We need the side member of a rolling robot stand, 400 a year. It ties together two levelling feet, two castors, a deck and a cross member.

Take the middle of its length as datum, y along it. A foot block closes each end at y = ±250, with four M8 screws on a 40 mm square that reach 20 mm in. The deck rests on top and the castor plates sit underneath, 80 mm apart. All other screws are M8 too, on lines 20 mm either side of the member's middle: deck at y = −68 and 78, cross member on the inner face at −98 and 82, castor plates at ±146 and ±218. Each foot stands 34 mm beyond the end and can press up with 400 N. It's used indoors, on show, and people will handle it.

All the side screws lie on two lines 40 mm apart, which is the slot spacing of standard 80 × 80 profile. With slot nuts, no side needs a drilled hole, and the castors can be shifted at assembly. A welded or milled member would need every hole placed.

So the part is 6063-T6 profile, sawn to 500 mm. The profile already has four 6.8 mm cores on the 40 mm square that the foot blocks use. They are tapped M8, 22 mm deep, at both ends, which takes the 20 mm of screw. The slots open 8.2 mm wide between lips 4.5 mm thick. Anodising gives a surface that hands and floor dirt don't mark easily.

CAD program (CadQuery, mm):

```python
"""Rail. Its length runs along z from one end, so the brief's y is z - 250; the brief's up is y here."""

import math
import cadquery as cq

RAIL = 80
RAIL_L = 500
SLOT_PITCH, SLOT_W, SLOT_LIP, SLOT_DEEP, SLOT_INSIDE = 40, 8.2, 4.5, 12.2, 19  # slot 8 of the 40 series
CORE_M, CORE_D, CORE_TAP = 8, 6.8, 22


def sin(degrees):
    return math.sin(math.radians(degrees))


def cos(degrees):
    return math.cos(math.radians(degrees))


def profile_outline(side):
    """A square profile with two slots a side: its outline and its voids."""
    a, slot = side / 2, []
    for u in (-SLOT_PITCH / 2, SLOT_PITCH / 2):
        half = [(SLOT_W / 2 + 0.8, 0), (SLOT_W / 2, 0.8), (SLOT_W / 2, SLOT_LIP), (SLOT_INSIDE / 2, SLOT_LIP), (SLOT_INSIDE / 2, SLOT_LIP + 3), (SLOT_W / 2 + 0.7, SLOT_DEEP)]
        slot += [(u - w, d - a) for w, d in half] + [(u + w, d - a) for w, d in half[::-1]]
    edge = slot + [(a - 4 + 4 * sin(t), 4 - a - 4 * cos(t)) for t in (0, 22.5, 45, 67.5, 90)]
    arm = [(-7.5, 3 - a), (7.5, 3 - a), (7.5, SLOT_DEEP - a), (13, SLOT_DEEP + 5 - a), (13, -15), (15, -13)]
    corner = [(a - 7.8, 7.8 - a), (a - 7.8, 2.6 - a), (a - 4, 2.6 - a), (a - 2.6, 4 - a), (a - 2.6, 7.8 - a)]
    turned = lambda points, t: [(round(x * cos(t) - y * sin(t), 3), round(x * sin(t) + y * cos(t), 3)) for x, y in points]
    quarters = (0, 90, 180, 270)
    middle = [p for t in quarters for p in turned([(-13, SLOT_DEEP + 5 - a), (-7.5, SLOT_DEEP - a)] + arm, t)]
    return [p for t in quarters for p in turned(edge, t)], [middle, *(turned(corner, t) for t in quarters)]


side = RAIL
length = RAIL_L
tapped_ends = True

outline, voids = profile_outline(side)
profile = cq.Workplane("XY").polyline(outline).close()
for void in voids:
    profile = profile.polyline(void).close()
profile = profile.rarray(SLOT_PITCH, SLOT_PITCH, 2, 2).circle(CORE_D / 2).extrude(length)

if tapped_ends:
    for z, depth in ((0, CORE_TAP), (length, -CORE_TAP)):
        profile = profile.cut(
            cq.Workplane("XY", origin=(0, 0, z))
            .rarray(SLOT_PITCH, SLOT_PITCH, 2, 2)
            .circle(CORE_M / 2)
            .extrude(depth)
        )

result = profile
```
